A rack piston turns a gripper by 90° through this shaft. Let z = 0 be the rack's height. The rack has module 1 and 20° flanks; its pitch line passes 9 mm from the shaft's axis, and it pushes with 98 N. The shaft turns in a 6901 bearing (bore 12 mm) at z = −19 to −13 and a 6001 (bore 12 mm) at 11.7 to 19.7, under a cover at z = 20. Below, a gripper block with a 12 mm bore takes it from z = −24 to −54. A clamping bar 15.6 mm high, centred on z = −38, presses on it 5 mm from the axis and must keep it from turning or slipping out. With the piston at its end, a rack gap faces the axis and the bar presses along the rack's direction. A stalled stroke loads the gripper sideways with 154 N at z = −210. Four hundred a year.

The teeth have an easy life; the overhung gripper doesn't. At the lower bearing's middle the side load makes 154 × 0.194 = 29.9 N m, or 176 MPa in a 12 mm shaft. It recurs whenever a stroke stalls, so I take 42CrMo4 and not a plain steel.

A pitch radius of 9 mm and module 1 give 18 teeth. They are 14 mm wide, and under 98 N their roots see only about 23 MPa. Teeth and shaft are one piece: the blank is turned, then hobbed, so no joint can slip.

Shoulders of 15 mm on both sides of the teeth locate the bearings.

For the clamping bar I cut a notch with its flat 5 mm from the axis. It is 16 mm long, so its ends catch the bar after 0.2 mm and the gripper can't drop. The flat lies under a tooth gap, which makes it face along the rack when the piston is at its end. The shaft is blackened.

The part in build123d (millimetres):

```python
"""Pinion shaft."""

import math
from build123d import *

CUT = Mode.SUBTRACT
wrist_bearing = (12, 24, 6)
module = 1
pinion_teeth = 18
pinion_w = 14
backlash = 0.08
pinion_r = module * pinion_teeth / 2
journal_r = (wrist_bearing[0] + 0.0104) / 2  # k6
pinion_outline = [(0, -54), (5.5, -54), (5.99, -53.5), (5.99, -21), (journal_r, -20.5), (journal_r, -13), (7.5, -13), (7.5, -7), (10, -7),
                  (10, 7), (7.5, 7), (7.5, 11.7),
                  (journal_r, 11.7), (journal_r, 19.2), (5.5, 19.7), (0, 19.7)]
notch_z, notch_flat = (-46, -30), 5


def block(xs, ys, zs, mode=Mode.ADD):
    with Locations((min(xs), min(ys), min(zs))):
        Box(*(max(s) - min(s) for s in (xs, ys, zs)), align=Align.MIN, mode=mode)


def about(size, middle=0):
    return middle - size / 2, middle + size / 2


def polygon(points, plane=Plane.XY, r=0):
    """A sketch of one outline, with rounded corners if r is given."""
    area = sum(a[0] * b[1] - b[0] * a[1] for a, b in zip(points, [*points[1:], points[0]]))
    with BuildSketch(plane, mode=Mode.PRIVATE) as outline:
        Polygon(*(points if area > 0 else points[::-1]), align=None)
        if r:
            fillet(outline.vertices(), r)
    return outline.sketch


def turned(outline, plane=Plane.XY, mode=Mode.ADD):
    """Revolves (radius, height) points about the plane's normal."""
    revolve(polygon(outline, Plane(plane.origin, plane.x_dir, -plane.y_dir)), Axis(plane.origin, plane.z_dir), mode=mode)


pressure = math.radians(20)
base, root = pinion_r * math.cos(pressure), pinion_r - 1.25 * module

def flank(r, side):
    """A point of the involute that bounds the gap on the x axis."""
    roll = math.acos(min(base / r, 1))
    angle = (math.pi * module / 2 + backlash) / (2 * pinion_r) + math.tan(roll) - roll - math.tan(pressure) + pressure
    return r * math.cos(angle), side * r * math.sin(angle)

radii = [base + (pinion_r + 1.3 * module - base) * k / 5 for k in range(6)]
with BuildSketch() as gap:
    with BuildLine():
        for side in (-1, 1):
            Spline(*(flank(r, side) for r in radii))
        Polyline(flank(base, -1), flank(root, -1), flank(root, 1), flank(base, 1))
        Line(flank(radii[-1], -1), flank(radii[-1], 1))
    make_face()
with BuildPart() as pinion:
    turned(pinion_outline)
    with BuildSketch(), PolarLocations(0, pinion_teeth, 180 / pinion_teeth):
        add(gap.sketch)
    extrude(amount=pinion_w / 2, both=True, mode=CUT)
    block(about(20), (-10, -notch_flat), notch_z, CUT)

result = pinion.part
```
